- A guard that rides on a vein needle's hub; after the draw the needle is pulled back into it and must stay there.
- Datum: the needle's root; distances run rearward. The point stands 19 mm ahead.
- Hub: 3.1 mm stem, 38 long. One spur, 2.5 wide and 0.9 high, from 4.5 to 5.7, faces away from the skin. At 28.7 the stem has a hollow 0.27 deep, of radius 3, on that side.
- Finger grip: its face is at 34. Two side hooks, 2.2 high, reach 3.8 from the axis, with square catches at 32.9. Their shanks lie 3.3 out, and they swing in 0.7 to release.
- Soft wings: a collar 7 long, centred at 13.3, with a 4.2 bore and a 5.5 counterbore 1 deep at each end. On the spur's side all have a keyway 0.9 deep, 3.6 wide in the bore and 4.9 in the counterbores. It must not turn or slip.
- Skin: 3.5 from the axis.
- Covered point at least 2.5 inside, held against 30 N.
- Dry; ethylene oxide; 5 million a year.

The lock needs a spring that bends far once, so it is moulded in one piece with the tube, in polypropylene.

The nose starts at 2. A stroke of 24.7 mm brings the point 3.7 mm inside, or 3.2 after the lock's 0.5 mm of play. The bore is 3.3 mm, with a groove for the spur under a keel, and the wall at the nose is 0.6 mm.

The pawl is 6.5 long, 2 wide and 1 thick, and leans in to the stem's hollow, where it rests unstrained. The spur lifts its end 1.15 mm once, which needs a test. It then drops ahead of the spur as a strut, with 17 MPa on its end at 30 N. The groove's closed end stops the spur the other way.

The rear widens to a box 8 × 5 mm with a window in each side for the hooks. Two 5.5 mm rings hold the wings' collar. The front one is ramped for assembly, and the keel keys the collar.

CAD program (build123d, mm):

```python
"""Shield. The origin is the needle's root; X runs forward, so distances to the rear are negative, and the skin is on the +Z side."""

from build123d import *

STEM_D = 3.1
SPUR_FRONT = -4.5
SPUR_L = 1.2
SPUR_W = 2.5
SPUR_H = 0.9
SPUR_R = 0.4
STROKE, LOCK_PLAY = 24.7, 0.5  # leaves the point 3.7 inside the shield, and room for the lifted pawl, which reaches further back, to drop
SHIELD_FRONT, SHIELD_REAR, BOX_W = -2, -34, 8
SHIELD_D, SHIELD_NOSE_D = 4.7, 4.5
BOX_H, BOX_R, BOX_WALL = 5, 1.3, 0.6
WINDOW_FRONT, WINDOW_REAR, WINDOW_Y = -31.5, -33.1, 2.9
FUNNEL = [(-27.5, 5, 4.8, 2), (-29.5, 6.9, 4.9, 1.7), (WINDOW_FRONT, BOX_W, BOX_H, BOX_R)]  # x, width, height, radius
SLIDE_PLAY, LAND_PLAY, STOP_L, RECESS_DEPTH = 0.2, 0.02, 0.8, 1.8
PAWL_L = 6.5
PAWL_W = 2
PAWL_T = 1
PAWL_PRESS = 0.25
TOOTH_L, TOOTH_H, TOOTH_LAND = 0.5, 0.2, 0.2  # the steep end of the pawl's ramp
RING_D, RING_L = 5.5, 1  # under the wings' collar
SHIELD_BORE = STEM_D + SLIDE_PLAY
STOP_X = SPUR_FRONT - SPUR_L - STROKE
PAWL_TIP = SPUR_FRONT + LOCK_PLAY - STROKE
PAWL_ROOT = PAWL_TIP + PAWL_L
GROOVE_W, GROOVE_Z = SPUR_W + SLIDE_PLAY, -SHIELD_BORE / 2 - SPUR_H
HOOK_H = 2.2
HOOK_PLAY = 0.1
WING_X = -13.3
WAIST = 7


def turned(profile, mode=Mode.ADD):
    """Revolves a row of (x, diameter) points about X; a third number rounds that corner."""
    with BuildSketch(mode=Mode.PRIVATE) as outline:
        Polygon((profile[0][0], 0), *[(x, d / 2) for x, d, *_ in profile], (profile[-1][0], 0), align=None)
        for x, d, radius in (point for point in profile if len(point) == 3):
            fillet(outline.vertices().sort_by_distance((x, d / 2, 0))[0], radius)
    return revolve(outline.sketch, Axis.X, mode=mode)


def keyhole(x, d, deeper=0):
    """The section of stem and spur at x, grown evenly to the diameter d."""
    grown = (d - STEM_D) / 2
    with BuildSketch(mode=Mode.PRIVATE) as section:
        Circle(d / 2)
        with Locations((0, -d / 2 - SPUR_H - deeper)):
            RectangleRounded(SPUR_W + 2 * grown, d / 2 + SPUR_H + deeper + SPUR_R + grown, SPUR_R + grown, align=(Align.CENTER, Align.MIN))
    return Plane.YZ.offset(x) * section.face()


def pawl_profile():
    """A strut that leans in from the keel, rubs on the stem, rides over the spur and takes its push end on."""
    tooth = -STEM_D / 2 + PAWL_PRESS
    return [(PAWL_ROOT, GROOVE_Z), (PAWL_TIP + TOOTH_L, tooth - TOOTH_H), (PAWL_TIP + TOOTH_LAND, tooth), (PAWL_TIP, tooth),
            (PAWL_TIP, tooth - PAWL_T), (PAWL_ROOT, GROOVE_Z - PAWL_T)]


def shield_front_room():
    """Bore and groove ahead of the stop, less the pawl that leans into them."""
    with BuildPart() as room:
        extrude(keyhole(SHIELD_FRONT, SHIELD_BORE), STOP_X - SHIELD_FRONT)
        with BuildSketch(Plane.XZ):
            *ramp, (_, tooth), _, _ = pawl_profile()
            Polygon(*ramp, (STOP_X, tooth), (STOP_X, GROOVE_Z), align=None)
        extrude(amount=PAWL_W / 2, both=True, mode=Mode.SUBTRACT)
    return room.part


def shield_rear_room():
    """The bore through the stop, the pocket that takes the hooks and guides the stem, and a recess in each cheek of the funnel."""
    floor = STOP_X - STOP_L
    with BuildPart() as room:
        turned([(STOP_X, SHIELD_BORE), (floor, SHIELD_BORE)])
        with BuildSketch(Plane.YZ.offset(floor)):
            RectangleRounded(BOX_W - 2 * BOX_WALL, SHIELD_BORE + LAND_PLAY, BOX_R - BOX_WALL)
        extrude(amount=SHIELD_REAR - floor)
        with BuildSketch():
            inner, outer = SHIELD_D / 2, BOX_W / 2 - BOX_WALL - HOOK_PLAY
            Polygon((floor, inner), (floor + RECESS_DEPTH, inner), (floor + RECESS_DEPTH, (inner + outer) / 2), (floor, outer), align=None)
            mirror(about=Plane.XZ)
        extrude(amount=HOOK_H / 2, both=True)
    return room.part


seat_front, seat_rear = WING_X + WAIST / 2, WING_X - WAIST / 2
with BuildPart() as shield:
    # Nose, on which the needle's cap sits until use; a barbed and a square ring, between which the wings sit; tube
    extrude(keyhole(SHIELD_FRONT, SHIELD_NOSE_D), seat_rear - SHIELD_FRONT)
    loft([keyhole(seat_front, SHIELD_NOSE_D), keyhole(seat_front - RING_L, RING_D)])
    extrude(keyhole(seat_rear, RING_D), RING_L)
    extrude(keyhole(seat_rear, SHIELD_D, PAWL_T - (SHIELD_D - SHIELD_BORE) / 2), WINDOW_FRONT - seat_rear)
    # Funnel and latch box
    for x, *section in FUNNEL:
        with BuildSketch(Plane.YZ.offset(x)):
            RectangleRounded(*section)
    loft()
    with BuildSketch(Plane.YZ.offset(WINDOW_FRONT)):
        RectangleRounded(BOX_W, BOX_H, BOX_R)
    extrude(amount=SHIELD_REAR - WINDOW_FRONT)
    # Windows for the pawl and for the hooks
    with Locations((PAWL_ROOT, 0, 0)):
        Box(PAWL_ROOT - STOP_X, GROOVE_W, BOX_H, align=(Align.MAX, Align.CENTER, Align.MAX), mode=Mode.SUBTRACT)
    with BuildSketch():
        with Locations((WINDOW_REAR, WINDOW_Y)):
            Rectangle(WINDOW_FRONT - WINDOW_REAR, BOX_W / 2, align=Align.MIN)
        mirror(about=Plane.XZ)
    extrude(amount=BOX_H, both=True, mode=Mode.SUBTRACT)
    add([shield_front_room(), shield_rear_room()], mode=Mode.SUBTRACT)
    with BuildSketch(Plane.XZ):
        Polygon(*pawl_profile(), align=None)
    extrude(amount=PAWL_W / 2, both=True)

result = shield.part
```
